A vibrating tray feeder is built on the bench on this part, then set on a flat 15 mm machine deck. Positions are from the feeder's middle.

- Deck: M8 x 25 bolts come up from below at ±90, ±120. Nothing may stand out underneath.
- Four coil cups, each held by one M6 countersunk screw from below: ±82, ±172.
- Walls, M4 countersunk screws from below: ±100, ±219 and ±125, ±185. The walls' outside is 258 × 454 mm.
- Sockets that screw in, M20 x 1.5 at −11, 130 and M12 x 1 at 15, 130, above a 50 mm hole in the deck.
- Circuit board on M3 standoffs: ±55, ±45.
- The moving tray above covers 279 × 473 mm, and the base must stay within that.
- The whole feeder weighs about 19 kg and shakes at 15 to 40 Hz. 240 bases a year.

Everything in the feeder lines up on this plate, and it lies fully on the deck, so it needs thread depth more than stiffness. It is 10 mm 6061, laser-cut to 266 × 462 mm. That leaves a 4 mm ledge round the walls and stays inside the tray's outline.

The thickness comes from the bolts: an M8 x 25 passes 15 mm of deck and has 10 mm left, which is eight turns of thread. It also takes the M6 countersinks, 3.4 mm deep, with more than 6 mm of plain hole above them.

All heads that come from below are sunk, so the plate sits flat. The two sockets screw straight into it and need no nuts. After cutting, the holes are drilled, tapped and countersunk.

The part in build123d (millimetres):

```python
"""Feeder base."""

from build123d import *

CLEAR = {3: 3.4, 4: 4.5, 5: 5.5, 6: 6.6, 8: 9}
FEEDER_BODY = (258, 454)
FEEDER_BASE_T = 10
FEEDER_END_T = 16
FEEDER_SIDE_T = 8
FEEDER_BOLTS = (180, 240)
FEEDER_CABLE_Y = 130
FEEDER_SOCKET_X = (-11, 15)
COILS = (164, 344)
DRIVER_BOARD = (120, 100)
BOARD_INSET = 5
X = Vector(1, 0, 0)
Z = Vector(0, 0, 1)
DOWN = (Align.CENTER, Align.CENTER, Align.MAX)
CUT = Mode.SUBTRACT
SIDES = (-1, 1)


def at(x=0, y=0, z=0, up=Z, along=None):
    """A place whose own z points along up; on an upright face its y points to the sky."""
    return Plane((x, y, z), x_dir=along or (Z.cross(up) if abs(up.Z) < 0.999 else X), z_dir=up).location


def on(spots, z=0, up=Z):
    return [at(x, y, z, up) for x, y in spots]


def corners(width, length, x=0, y=0):
    return [(x + i * width / 2, y + j * length / 2) for i in SIDES for j in SIDES]


def outline(points, plane=Plane.XY):
    """A sketch through points; a third number rounds that corner."""
    with BuildSketch(plane) as sketch:
        Polygon(*[p[:2] for p in points], align=None)
        for x, y, radius in [p for p in points if len(p) == 3]:
            fillet(sketch.vertices().sort_by_distance((x, y, 0))[0], radius)
    return sketch.sketch


def oblong(width, length, radius=0, x=0, y=0):
    return [(x + i * width / 2, y + j * length / 2, radius)[:3 if radius else 2] for i, j in ((-1, -1), (1, -1), (1, 1), (-1, 1))]


def slab(points, low, high, plane=Plane.XY, mode=Mode.ADD, taper=0):
    extrude(outline(points, plane.offset(low)), amount=high - low, taper=taper, mode=mode)


def drill(places, diameter, depth):
    with Locations(*places):
        Cylinder(diameter / 2, depth, align=DOWN, mode=CUT)


def countersink(places, size, depth):
    drill(places, CLEAR[size], depth)
    with Locations(*places):
        Cone(0, 1.12 * size, 1.12 * size, align=DOWN, mode=CUT)


END_WALL_Y, SIDE_WALL_X = (FEEDER_BODY[1] - FEEDER_END_T) / 2, (FEEDER_BODY[0] - FEEDER_SIDE_T) / 2
END_WALL_SCREW, SIDE_WALL_SCREW = 100, 185
WALL_SCREWS = corners(2 * END_WALL_SCREW, 2 * END_WALL_Y) + corners(2 * SIDE_WALL_X, 2 * SIDE_WALL_SCREW)


def board_screws(size):
    return corners(size[0] - 2 * BOARD_INSET, size[1] - 2 * BOARD_INSET)


with BuildPart() as base:
    slab(oblong(FEEDER_BODY[0] + 8, FEEDER_BODY[1] + 8, 5), 0, FEEDER_BASE_T)
    drill(on(corners(*FEEDER_BOLTS), FEEDER_BASE_T), 8, FEEDER_BASE_T)
    for x, size in zip(FEEDER_SOCKET_X, (20, 12)):
        drill([at(x, FEEDER_CABLE_Y, FEEDER_BASE_T)], size, FEEDER_BASE_T)
    drill(on(board_screws(DRIVER_BOARD), FEEDER_BASE_T), 3, FEEDER_BASE_T)
    countersink(on(WALL_SCREWS, 0, -Z), 4, FEEDER_BASE_T)
    countersink(on(corners(*COILS), 0, -Z), 6, FEEDER_BASE_T)

result = base.part
```
